This front housing of a lockable IP44 wall outlet carries a top-hinged lid, which shuts onto it at z 30.5 (datum: wall, middle of the face, y up, z out, mm). It holds two 3 mm grooved pins along y 41.5, z 28, either side of a knuckle 50 wide and 3.5 in radius, with a 32 wide leaf spring beneath reaching z 10.8; a 32 × 5.5 × 10 foam block under two 6 mm cords leaving downward at x ±8.5; and a 2 mm foam wall gasket round an 81.6 square plate, on which two baffles, 16 wide at x ±24, rise to z 7.2 about 2 mm inside the bottom wall. Four 2.9 mm screws at x ±35, y ±12 enter posts ending at z 28.5, the lid's 3 mm foam lies on a face at z 35 at mid-height, sloping 3° outward toward the bottom, and a lock arm at x −32.5, y −30.5, 12 long, swings from up to +x with its front at z 20.2 and pulls 120 N; 30,000 a year, V-0.

The shape is a deep shell with many details on one axis, so I mould it in V-0 PC-ABS, with 2.6 mm sides, a 2 mm front and 1° of draft. Only the pin holes need slides. Each hole is 3.0 mm for nearly 9 mm next to the knuckle, where the pin's ridges bite, and then widens outward to 3.2 mm. Round bosses leave about 2 mm of plastic around the pin.

A 1.2 mm rim follows the slope of the lid's inside and presses 1.1 mm into its foam. The lock arm turns behind a 2.4 mm ledge tied to the bottom wall, so that the 120 N also goes into that wall. A 20° ramp leads the arm behind it. At the wall, a rebate 1.3 mm deep squeezes the gasket by 35%. The cord block stands in a trough walled all round, notched where the cords cross, and two 8 mm drains open the bottom edge, in front of the plate's baffles, which stop a straight 1 mm wire.

The part in FreeCAD (millimetres):

```python
"""Frame."""

import FreeCAD as App
import Part
from FreeCAD import Vector
from math import cos, radians, sin, sqrt, tan

SIZE, CORNER, DEPTH = 91, 5.5, 30.5
WALL, WEB, RIB, COVE, DRAFT, FINE_DRAFT, PLAY = 2, 1.5, 1.2, 0.8, 1, 0.5, 0.3
DECK_Z = DEPTH - WALL
SIDE_T, REBATE_W, REBATE_Z = 2.6, 89.2, 1.3  # the frame's sides and their land for the wall gasket
RIM_W, RIM_TOP, RIM_R = 84.6, 22.5, 2.6  # splash rim inside the lid's skirt
OPENING_W, OPENING_TOP = 42, 18  # way to the plugs
CORD_W = 7.5
CORD_FLOOR = 26.6
DRAIN_PITCH = 48
DRAIN_W = 8
DRAIN_Z = 5
SCREW_GRID = (70, 24)
FACE_Z = 37.2
CREASE_Y = -4
INSIDE_TILT = 3
HINGE_Y = 41.5
HINGE_Z = 28
KNUCKLE_W = 50
NOTCH_R = 3.9
LUG_R = NOTCH_R - PLAY  # the lugs run on inside the frame as round bosses
PIN_D = 3
PIN_GRIP = 9
PIN_BORE = PIN_D + 0.2
LEAF_W = 32
POCKET_W, POCKET_Y, POCKET_TOP, POCKET_Z = LEAF_W + 0.5, 32.5, 42.4, 10.8  # the leaf's pocket
STOP_RAMP = 63.5
PORT_PITCH = 17
LID_GASKET_T = 3
LID_SQUEEZE = 1.1
SEAL_W = 32
SEAL_H = 5.5
SEAL_Y = -42.8
SEAL_Z = 26.1
LOCK_X, LOCK_Y, LOCK_Z = -32.5, -30.5, 43.5
BODY_L = 23
PLUG_L = BODY_L + PLAY
CAM_W = 8
CAM_REACH = 12
CAM_DRAW = 0.05  # the locked cam presses on its ledge and holds the lid's skirt on the frame
LEDGE_R, LEDGE_T, LEDGE_L, LEDGE_RAMP, LEDGE_Z = 8.5, 2.4, 32, 20, LOCK_Z - PLUG_L - CAM_DRAW
HINGE = Vector(0, HINGE_Y, HINGE_Z)
INSIDE = App.Placement(
    Vector(0, 0, FACE_Z - WALL + CREASE_Y * tan(radians(INSIDE_TILT))),
    App.Rotation(Vector(1, 0, 0), -INSIDE_TILT),
)


def rounded_rectangle(width, y0, y1, radius, z):
    x = width / 2 - radius
    centres = [(x, y1 - radius), (-x, y1 - radius), (-x, y0 + radius), (x, y0 + radius)]
    arcs = [
        Part.makeCircle(radius, Vector(cx, cy, z), Vector(0, 0, 1), 90 * i, 90 * i + 90)
        for i, (cx, cy) in enumerate(centres)
    ]
    edges = []
    for arc, following in zip(arcs, arcs[1:] + arcs[:1]):
        start = arc.valueAt(arc.LastParameter)
        end = following.valueAt(following.FirstParameter)
        edges += [arc, Part.makeLine(start, end)]
    return Part.Wire(edges)


def band(width, y0, y1, radius, z, height, taper=0):
    """A rounded rectangle on the centre line, from y0 up to y1, extruded from z."""
    inset = abs(height) * tan(radians(taper))
    base = rounded_rectangle(width, y0, y1, radius, z)
    end = rounded_rectangle(
        width - 2 * inset, y0 + inset, y1 - inset, radius - inset, z + height
    )
    return Part.makeLoft([base, end], True, True)


def crosswise(half, points, via=None):
    """A profile in y and z, extruded by half each way along x; an arc through via closes it."""
    points = [Vector(-half, y, z) for y, z in points]
    if via:
        arc = Part.Arc(points[-1], Vector(-half, *via), points[0])
        edges = Part.makePolygon(points).Edges + [arc.toShape()]
    else:
        edges = Part.makePolygon(points + points[:1]).Edges
    return Part.Face(Part.Wire(edges)).extrude(Vector(2 * half, 0, 0))


def nearest_edge(shape, point):
    return min(shape.Edges, key=lambda e: e.CenterOfMass.distanceToPoint(point))


def polar(r, angle):
    return r * cos(radians(angle)), r * sin(radians(angle))


def notches(pitch, width, mouth, floor, reach):
    """Two rounded notches in from the bottom edge, open at z = mouth."""
    depth = abs(floor - mouth)
    floor_w = width - 2 * depth / tan(radians(87))
    y = -SIZE / 2 - 1
    profile = Part.makePolygon([
        Vector(-width / 2, y, mouth),
        Vector(width / 2, y, mouth),
        Vector(floor_w / 2, y, floor),
        Vector(-floor_w / 2, y, floor),
        Vector(-width / 2, y, mouth),
    ])
    notch = Part.Face(profile).extrude(Vector(0, reach + 1, 0))
    floor_edges = [
        e for e in notch.Edges
        if abs(e.CenterOfMass.z - floor) < 1e-6 and abs(e.tangentAt(e.FirstParameter).y) > 0.9
    ]
    notch = notch.makeFillet(min(depth / 2, 2.8), floor_edges)
    return notch.translated(Vector(-pitch / 2, 0, 0)).fuse(notch.translated(Vector(pitch / 2, 0, 0)))


def drains():
    return notches(DRAIN_PITCH, DRAIN_W, 0, DRAIN_Z, 2 * SIDE_T)


def cord_trough():
    """The room for the cord seal, and the cords' notches in the walls on both sides of it."""
    trough = band(SEAL_W, SEAL_Y, SEAL_Y + SEAL_H, 0.5, FACE_Z, SEAL_Z - FACE_Z, FINE_DRAFT)
    return trough.fuse(
        notches(PORT_PITCH, CORD_W + 0.5, FACE_Z, CORD_FLOOR, SIZE / 2 + SEAL_Y + SEAL_H + WALL)
    )


def frame_room():
    inner = SIZE - 2 * SIDE_T
    room = band(inner, -inner / 2, inner / 2, CORNER - SIDE_T, 0, DECK_Z, DRAFT)
    room = room.makeFillet(COVE, [e for e in room.Edges if abs(e.CenterOfMass.z - DECK_Z) < 1e-6])
    return room.fuse(
        band(REBATE_W, -REBATE_W / 2, REBATE_W / 2, CORNER - (SIZE - REBATE_W) / 2, 0, REBATE_Z)
    )


trough_top, notch_floor = SEAL_Y + SEAL_H + RIB, HINGE_Y - NOTCH_R - PLAY

# The front: a flat deck, with the round of the hinge lugs along its top
deck_end = HINGE_Y - sqrt(LUG_R**2 - (DEPTH - HINGE_Z) ** 2)
side = crosswise(
    SIZE,
    [
        (deck_end, DEPTH),
        (-SIZE, DEPTH),
        (-SIZE, 0),
        (SIZE, 0),
        (SIZE, HINGE_Z),
        (HINGE_Y + LUG_R, HINGE_Z),
    ],
    via=(HINGE_Y, HINGE_Z + LUG_R),
)
side = side.makeFillet(0.8, [nearest_edge(side, Vector(0, deck_end, DEPTH))])
frame = band(SIZE, -SIZE / 2, SIZE / 2, CORNER, 0, FACE_Z, DRAFT).common(side)
frame = frame.makeFillet(0.6, [nearest_edge(frame, Vector(0, -SIZE / 2, DEPTH))])

# The room inside, less the walls round the pins, the knuckle, the leaf and the cord seal
lugs = crosswise(
    SIZE / 2,
    [(0, -LUG_R), (LUG_R, -LUG_R), (LUG_R, LUG_R), (-LUG_R, LUG_R), (-LUG_R, 0)],
    via=polar(LUG_R, 225),
).translated(HINGE)
room = frame_room().cut(lugs)
for width, y, z in ((KNUCKLE_W, notch_floor, HINGE_Z - NOTCH_R), (POCKET_W, POCKET_Y, POCKET_Z)):
    room = room.cut(band(width + 2 * WEB, y - WEB, SIZE, WEB, DECK_Z, z - WEB - DECK_Z, FINE_DRAFT))
room = room.cut(
    band(SEAL_W + 2 * RIB, -SIZE, trough_top, RIB, DECK_Z, SEAL_Z - RIB - DECK_Z, FINE_DRAFT)
)
frame = frame.cut(room)

# Notch for the knuckle, the ramp that stops the open lid, pocket for the leaf, holes for the pins
notch = band(
    KNUCKLE_W + 2 * PLAY, notch_floor, SIZE, 0.4, DEPTH + WALL, HINGE_Z - NOTCH_R - DEPTH - WALL, FINE_DRAFT
)
ramp = crosswise(
    (KNUCKLE_W + PLAY) / 2, [(0, 0), polar(3 * NOTCH_R, -STOP_RAMP), (3 * NOTCH_R, 0)]
).translated(HINGE)
pocket = band(POCKET_W, POCKET_Y, POCKET_TOP, 0.2, DEPTH, POCKET_Z - DEPTH, FINE_DRAFT)
pin_profile = Part.makePolygon([
    Vector(-SIZE / 2, 0, 0),
    Vector(SIZE / 2, 0, 0),
    Vector(SIZE / 2, PIN_BORE / 2, 0),
    Vector(KNUCKLE_W / 2 + PIN_GRIP, PIN_D / 2, 0),
    Vector(-KNUCKLE_W / 2 - PIN_GRIP, PIN_D / 2, 0),
    Vector(-SIZE / 2, PIN_BORE / 2, 0),
    Vector(-SIZE / 2, 0, 0),
])
pins = Part.Face(pin_profile).revolve(Vector(0, 0, 0), Vector(1, 0, 0), 360).translated(HINGE)
frame = frame.cut(notch).cut(ramp).cut(pocket).cut(pins)

# Splash rim that presses into the lid's gasket and runs behind the cord seal
rim_h = FACE_Z - DEPTH
above_rim = Part.makeBox(
    2 * SIZE, 2 * SIZE, SIZE, Vector(-SIZE, -SIZE, LID_SQUEEZE - LID_GASKET_T)
)
above_rim.Placement = INSIDE
rim = (
    band(RIM_W, -RIM_W / 2, RIM_TOP, RIM_R, DEPTH, rim_h, FINE_DRAFT)
    .cut(band(RIM_W - 2 * RIB, RIB - RIM_W / 2, RIM_TOP - RIB, RIM_R - RIB, DEPTH, rim_h, -FINE_DRAFT))
    .fuse(band(SEAL_W + 2 * RIB, (RIB - RIM_W) / 2, trough_top, RIB / 2, DEPTH, rim_h, FINE_DRAFT))
    .cut(above_rim)
)
frame = frame.fuse(rim)

# Ledge that the cam turns behind, tied to the bottom wall, with a ramp that draws the lid in
ledge = band(
    LEDGE_T, WALL - SIZE / 2, WALL - SIZE / 2 + LEDGE_L, COVE, DECK_Z, LEDGE_Z - DECK_Z, FINE_DRAFT
).translated(Vector(LOCK_X + LEDGE_R + LEDGE_T / 2, 0, 0))
ledge_ramp = (
    Part.makeBox(3 * LEDGE_T, LEDGE_L / 2 + 1, LEDGE_R, Vector(-1.5 * LEDGE_T, 0, -LEDGE_R))
    .rotated(Vector(0, 0, 0), Vector(1, 0, 0), LEDGE_RAMP)
    .translated(Vector(LOCK_X + LEDGE_R, LOCK_Y + CAM_W / 2, LEDGE_Z))
)
frame = frame.fuse(ledge).cut(ledge_ramp)

# Opening for the plugs, the lock and its unlocked cam; screw holes, cord trough and drains
opening = band(OPENING_W, trough_top, OPENING_TOP, 6, DEPTH, -WALL - COVE)
lock = Part.makeCylinder(LEDGE_R, WALL + COVE, Vector(LOCK_X, LOCK_Y, DEPTH - WALL - COVE))
cam = band(
    CAM_W + 2, LOCK_Y, LOCK_Y + CAM_REACH + 1, WALL, DEPTH, -WALL - COVE
).translated(Vector(LOCK_X, 0, 0))
frame = frame.cut(opening).cut(lock.fuse(cam))
for x in (-SCREW_GRID[0] / 2, SCREW_GRID[0] / 2):
    for y in (-SCREW_GRID[1] / 2, SCREW_GRID[1] / 2):
        frame = frame.cut(
            Part.makeCylinder(3.3 / 2, WALL + COVE, Vector(x, y, DEPTH - WALL - COVE))
        )
frame = frame.cut(cord_trough()).cut(drains())

result = frame.removeSplitter()
Part.show(result)
```
